The outlet tube of a diffusion pump must be kept cool so that oil vapour condenses in it. One water tube does this, and links two water fittings. Positions are from a point on the outlet tube's axis, measured along that axis toward the riser.
- Outlet tube: stainless, Ø76, free from 5 to 183 mm. The water tube must lie against it.
- Port: a socket for 10 mm tube, 7 mm deep. The tube's end is 28 mm along, 43 mm above the axis and 24 mm to the back, and points straight back.
- Cooled trap floor: a similar socket. The tube's end is 209.6 mm along and 55.4 mm straight below the axis, and runs parallel to it. On its way there the tube passes through the riser's wall, 183 to 188 mm along, in an 11 mm hole on the same line.
- Cover: a cone, Ø150 inside at the pump and Ø108 at the riser, its axis 2.5° flatter than the tube's and crossing it at the datum.
- Water: 5 L/min at up to 3 bar.
- 200 a year.

The coil cools the outlet tube and also serves as the pipe between two fittings, so one unbroken length avoids a joint between them. It is bent from soft copper tube, 10 × 1 mm, and brazed on for good heat flow.

The winding has a 43 mm centre radius, which puts it in contact with the Ø76 tube. About 5.4 turns at a 22 mm pitch cover the stretch from 28 to 147 mm.

At the start, 24 mm of straight tube leads back into the port. At the far end the tube leaves the winding, bends through 90° and runs straight under the outlet tube into the trap floor. That bend has a 20 mm radius, two tube diameters. The straight tail stands 12 mm off the outlet tube and still clears the cone.

The 8 mm bore passes 5 L/min at 1.7 m/s. Three bar gives 0.3 × 8 / (2 × 1) = 1.2 N/mm² in the wall.

The part in CadQuery (millimetres):

```python
"""Foreline coil."""

from math import atan, ceil, degrees, hypot, radians, tan
import cadquery as cq

BORE = 400
RISER_X = 440
DIFFUSER_D = 76
DIFFUSER_X = BORE / 2
FALL = 2.5
HUB_D = 70
COIL_D = 10
COIL_BORE = 8
SOCKET = 7
FORE_FROM, FORE_PITCH, FORE_TURNS, FORE_LEAD, TAIL_LEAD, TAIL_BEND = 28, 22, 5, 24, 15, 20  # the diffuser's coil
FORE_R = (DIFFUSER_D + COIL_D) / 2
FORE_WOUND = 360 * FORE_TURNS + 180 - degrees(atan((TAIL_LEAD + TAIL_BEND) / FORE_R))  # its tail lies straight under the diffuser
TAIL_R = hypot(FORE_R, TAIL_LEAD + TAIL_BEND)
FORE_END = RISER_X - DIFFUSER_X - HUB_D / 2 + SOCKET - TAIL_R * tan(radians(FALL))
FORE_COIL = [("FEED", FORE_LEAD), ("BEND", FORE_WOUND, FORE_R, FORE_PITCH), ("FEED", TAIL_LEAD), ("TURN", 90), ("BEND", 90, TAIL_BEND, 0),
             ("FEED", FORE_END - FORE_FROM - FORE_PITCH * FORE_WOUND / 360 - TAIL_BEND)]
FORE_COIL_START = cq.Plane((FORE_FROM, FORE_LEAD, FORE_R), (0, -1, 0), (1, 0, 0))


def coil(start, moves):
    """The tube leaves along the x of start, and bends toward its y."""
    edges, at = [], cq.Location(start)
    for word, size, *bend in moves:
        if word == "FEED":
            edges.append(cq.Edge.makeLine(cq.Vector(0, 0, 0), cq.Vector(size, 0, 0)).moved(at))
            at *= cq.Location((size, 0, 0))
        elif word == "TURN":
            at *= cq.Location((0, 0, 0), (1, 0, 0), size)
        else:
            (r, pitch), count = bend, ceil(size / 360)
            angle, rise = size / count, pitch * size / count / 360
            if pitch:
                arc = cq.Wire.makeHelix(pitch, rise, r).Edges()[0]
            else:
                arc = cq.Edge.makeCircle(r, angle1=0, angle2=angle)
            for _ in range(count):
                edges.append(arc.moved(at * cq.Location((0, r, 0), (0, 0, 1), -90)))
                at *= cq.Location((0, r, rise), (0, 0, 1), angle) * cq.Location((0, -r, 0))
    return (
        cq.Workplane(cq.Plane(start.origin, -start.zDir, start.xDir))
        .circle(COIL_D / 2)
        .circle(COIL_BORE / 2)
        .sweep(cq.Wire.assembleEdges(edges), transition="transformed")
    )


result = coil(FORE_COIL_START, [*FORE_COIL, ("FEED", SOCKET)]).cut(
    cq.Workplane("YZ", origin=(FORE_END, 0, 0)).rect(4 * TAIL_R, 4 * TAIL_R).extrude(2 * SOCKET)
)
```
